This sleeve joins a bone saw's turning head to its barrel. Lengths run back from the sleeve's front face.

- Barrel: 34 mm outside, starts at 11.5 mm. Seal bore 31 mm, 2.5 mm deep, for a 28 x 1.5 mm O-ring; then 11 mm of M30 x 1 thread, its start timed to the saw's grip; then a 29 mm bore.
- Head: 26.96 mm journal ending in a face at 10 mm; 20 mm neck; 26.96 mm ring on the neck from 26 to 30.5 mm. Three 2 mm pins stand 2.3 mm out of the face, on a 23.5 mm circle at 0, 135 and 225 degrees, each within a 0.04 mm zone to the journal.
- Spring: 25 mm outside, 12.5 mm long, pushes the ring back.

The head locks every 45 degrees, stops after a 3 mm pull, and stands upright once the sleeve is tight. Loads: 1.7 N m of turning, and 260 N sideways 20 mm ahead of the sleeve. Washing and 137 °C steam. 1,500 a year.

The sleeve must guide, lock, stop and seal the head, so I turn all its diameters from one bar of 303 stainless and passivate it.

Two 27 mm bores guide the journal and the ring, 0.04 mm over each. They lie at the sleeve's two ends, which gives the longest hold against the side load. Between them, a 3.5 mm wall carries eight 2.08 mm holes on the 23.5 mm circle. The holes are held within a 0.04 mm zone to the front guide. Holes of 2.05 mm would be too small to take every head: the pins would have only 0.05 mm of play, while their zone and the holes' add up to 0.08 mm, so at worst 0.03 mm would be lacking. At 2.08 mm, with no minus tolerance, the play is never less than the two zones.

The spring sits behind that wall, from 13.5 mm. A shoulder at 23 mm meets the ring after 3 mm of pull.

Outside, a 28.6 mm relief squeezes the barrel's O-ring from 1.5 to 1.2 mm. An inner groove takes a 27 x 1 mm ring on the journal. Two flats, 31 mm apart, take a spanner. The thread's start is timed to the holes, so that tightening leaves the head upright.

The part in OpenSCAD (millimetres):

```openscad
// Collar: the sleeve, with z running back from its front face.
//
// On the saw it sits turned 22.5 degrees about z, which brings its holes to the pins.

$fn = 96;
eps = 0.01;

BARREL_D = 34;
NOSE = 31.5;
CAP_THREAD = 30;
SEAL_L = 2.5;
COLLAR_X = 20;
GUIDE_D = 27;
JOURNAL_END = 30;
NECK_D = 20;
RING_X = 46;
NECK_END = 50.5;
INDEX_STEP = 45;
INDEX_PCD = 23.5;
INDEX_PULL = 3;
COLLAR_L = NECK_END - COLLAR_X;
COLLAR_STOP = RING_X - INDEX_PULL - COLLAR_X;
COLLAR_TAIL = 28.7;
COLLAR_FLATS = 31;
COLLAR_TURN = 22.5;
COLLAR_SEAT = NOSE - COLLAR_X;
COLLAR_WALL = JOURNAL_END - COLLAR_X;
SPRING_SEAT = 13.5;
SEAL_ROOT = 28.6;
INDEX_HOLE = 2.08;  // no minus tolerance on the index holes

// outlines: [diameter, z]
COLLAR_OUT = [
    [30, 0],
    [BARREL_D, 2],
    [BARREL_D, COLLAR_SEAT],
    [CAP_THREAD, COLLAR_SEAT],
    [CAP_THREAD, COLLAR_STOP - 0.2],
    [COLLAR_TAIL, COLLAR_STOP + 0.5],
    [COLLAR_TAIL, COLLAR_L]
];
COLLAR_IN = [
    [GUIDE_D + 0.8, 0],
    [GUIDE_D, 0.4],
    [GUIDE_D, COLLAR_WALL],
    [NECK_D + 0.8, COLLAR_WALL],
    [NECK_D + 0.3, COLLAR_WALL + 0.3],
    [NECK_D + 0.3, SPRING_SEAT],
    [25.6, SPRING_SEAT],
    [25.6, COLLAR_STOP],
    [GUIDE_D, COLLAR_STOP],
    [GUIDE_D, COLLAR_L - 0.2],
    [GUIDE_D + 0.4, COLLAR_L]
];

// grooves: root, from, to
COLLAR_RELIEF = [SEAL_ROOT, COLLAR_SEAT, COLLAR_SEAT + SEAL_L];
COLLAR_GROOVE = [28.7, 3, 4.5];

// Half section of the wall between the outer and the inner outline.
module section(outer, inner) {
    back = [for (i = [len(inner) - 1 : -1 : 0]) inner[i]];
    polygon([for (p = concat(outer, back)) [p[0] / 2, p[1]]]);
}

// Half section of a ring between two diameters.
module ring(inner_d, outer_d, start, end) {
    translate([inner_d / 2, start])
        square([(outer_d - inner_d) / 2, end - start]);
}

module blank() {
    rotate_extrude()
        difference() {
            section(COLLAR_OUT, COLLAR_IN);
            ring(GUIDE_D - 1, COLLAR_GROOVE[0], COLLAR_GROOVE[1], COLLAR_GROOVE[2]);
            ring(COLLAR_RELIEF[0], BARREL_D, COLLAR_RELIEF[1], COLLAR_RELIEF[2]);
        }
}

module flats() {
    for (a = [0, 180])
        rotate([0, 0, a])
            translate([-BARREL_D / 2, COLLAR_FLATS / 2, -eps])
                cube([BARREL_D, 4, COLLAR_SEAT + 2 * eps]);
}

module index_holes() {
    for (a = [0 : INDEX_STEP : 360 - INDEX_STEP])
        rotate([0, 0, COLLAR_TURN + a])
            translate([INDEX_PCD / 2, 0, COLLAR_WALL - eps])
                cylinder(d = INDEX_HOLE, h = SPRING_SEAT - COLLAR_WALL + 2 * eps);
}

module collar() {
    difference() {
        blank();
        flats();
        index_holes();
    }
}

collar();
```
